A cable chain runs beside the left module of our table robot, and its lower run needs a bed. Take x outward from the module's side, y from the robot's front, z from the table.

- **Module:** a T-slot for M3 nuts along its side at z 28.
- **Chain:** 48 mm wide, centred at x 29, underside at z 16. Its fixed end has two M4 holes at y 480.5 and 490.5. It rolls forward from there; ahead of y 130 the links carry themselves.
- **Socket bracket:** stands on the bed behind the chain, two M4 at x 14 and 44, y 601, ending at y 620.

M4 nuts go underneath and must clear the table. Stay within 65 mm of the module's side. The load is the chain with six leads, plus the push of plugs at the bracket. The chain rubs on the bed all day. 200 a year.

The bed is one long channel, so one laser-cut sheet with two bends makes it. I take 2 mm stainless 304, which has no coating for the chain to wear through.

It is 500 mm long, from y 125 to 625, and so carries both the part of the chain that needs a bed and the socket bracket. The floor's top is at 16 mm. That leaves 14 mm beneath it for nuts and screw ends.

On the module's side a flange rises to z 34. Four M3 screws, 140 mm apart, hold it to the T-slot. The outer lip rises to z 25, keeps the chain from wandering and stiffens the free edge.

Inside, the channel is 53 mm wide. The chain has 2 mm at the lip and 3 mm at the flange, where the low screw heads need the extra room. Overall width is 57 mm. Two spare 5.5 mm holes lie near the front.

The part in CadQuery (millimetres):

```python
"""Chain tray. The module's side is at x = 0 and outward is -x, so the brief's x has its sign turned here; y and z are the brief's."""

import math
import cadquery as cq

CLEARANCE = {3: 3.4, 4: 4.5, 5: 5.5}


def pair(half, middle=0):
    return (middle - half, middle + half)


def row(count, pitch, middle=0):
    return tuple(middle + (k - (count - 1) / 2) * pitch for k in range(count))


X_SPAN = 600
X_HALF = 50
X_SLOT_Z = 28
LINK = 33.3
FIXED_HOLES = (-18, -28)
SHEET_T = 2


def closed(headings, free, rise):
    """The links' headings, with the free one set so that the chain climbs by rise from end to end."""
    rest = rise / LINK - sum(math.sin(math.radians(h)) for k, h in enumerate(headings) if k != free)
    return [180 - math.degrees(math.asin(rest)) if k == free else h for k, h in enumerate(headings)]


def pivots(headings):
    """The pins of a chain as (along, up) from the first."""
    points = [(0, 0)]
    for h in map(math.radians, headings):
        points.append((points[-1][0] + LINK * math.cos(h), points[-1][1] + LINK * math.sin(h)))
    return points


TRAY_TOP, TRAY_Y, TRAY_W, TRAY_X = 16, (125, 625), 57, -X_SPAN / 2 - X_HALF
X_CHAIN_X = -379
X_CHAIN_END = 314
X_CHAIN_RISE = 64
X_HEADINGS = closed([0] * 8 + [8, 15, 40, 80, 125, 177, 180, 186, 194, 198, 200], 18, X_CHAIN_RISE)
X_CHAIN_Y = X_CHAIN_END + pivots(X_HEADINGS)[-1][0]
PANEL_Y = TRAY_Y[1] - 5
PANEL_SCREWS = (-19, pair(15))

TRAY_BOTTOM = TRAY_TOP - SHEET_T
OUTER_TOP, INNER_TOP = 25, X_SLOT_Z + 6
BEND_IN, BEND_OUT = SHEET_T, 2 * SHEET_T
BEND_Z = TRAY_TOP + BEND_IN
CHAIN_X = X_CHAIN_X - TRAY_X

module = [(y, X_SLOT_Z) for y in row(4, 140, sum(TRAY_Y) / 2)]
chain = [(CHAIN_X, X_CHAIN_Y - y) for y in FIXED_HOLES]
sockets = [(CHAIN_X + x, PANEL_Y + PANEL_SCREWS[0]) for x in PANEL_SCREWS[1]]
spare = [(x, TRAY_Y[0] + 18) for x in pair(12, CHAIN_X)]

# the bent sheet
piece = (
    cq.Workplane("XZ", origin=(0, TRAY_Y[1], 0))
    .moveTo(-TRAY_W, OUTER_TOP)
    .lineTo(-TRAY_W, BEND_Z)
    .tangentArcPoint((BEND_OUT, -BEND_OUT))
    .lineTo(-BEND_OUT, TRAY_BOTTOM)
    .tangentArcPoint((BEND_OUT, BEND_OUT))
    .lineTo(0, INNER_TOP)
    .lineTo(-SHEET_T, INNER_TOP)
    .lineTo(-SHEET_T, BEND_Z)
    .tangentArcPoint((-BEND_IN, -BEND_IN))
    .lineTo(BEND_OUT - TRAY_W, TRAY_TOP)
    .tangentArcPoint((-BEND_IN, BEND_IN))
    .lineTo(SHEET_T - TRAY_W, OUTER_TOP)
    .close()
    .extrude(TRAY_Y[1] - TRAY_Y[0])
)

# screws into the module's side
piece = piece.cut(
    cq.Workplane("YZ", origin=(-SHEET_T, 0, 0))
    .pushPoints(module)
    .circle(CLEARANCE[3] / 2)
    .extrude(SHEET_T)
)

# holes through the floor
floor = cq.Workplane("XY", origin=(0, 0, TRAY_TOP))
piece = piece.cut(floor.pushPoints(chain + sockets).circle(CLEARANCE[4] / 2).extrude(-SHEET_T, combine=False))
piece = piece.cut(floor.pushPoints(spare).circle(CLEARANCE[5] / 2).extrude(-SHEET_T, combine=False))

result = piece
```
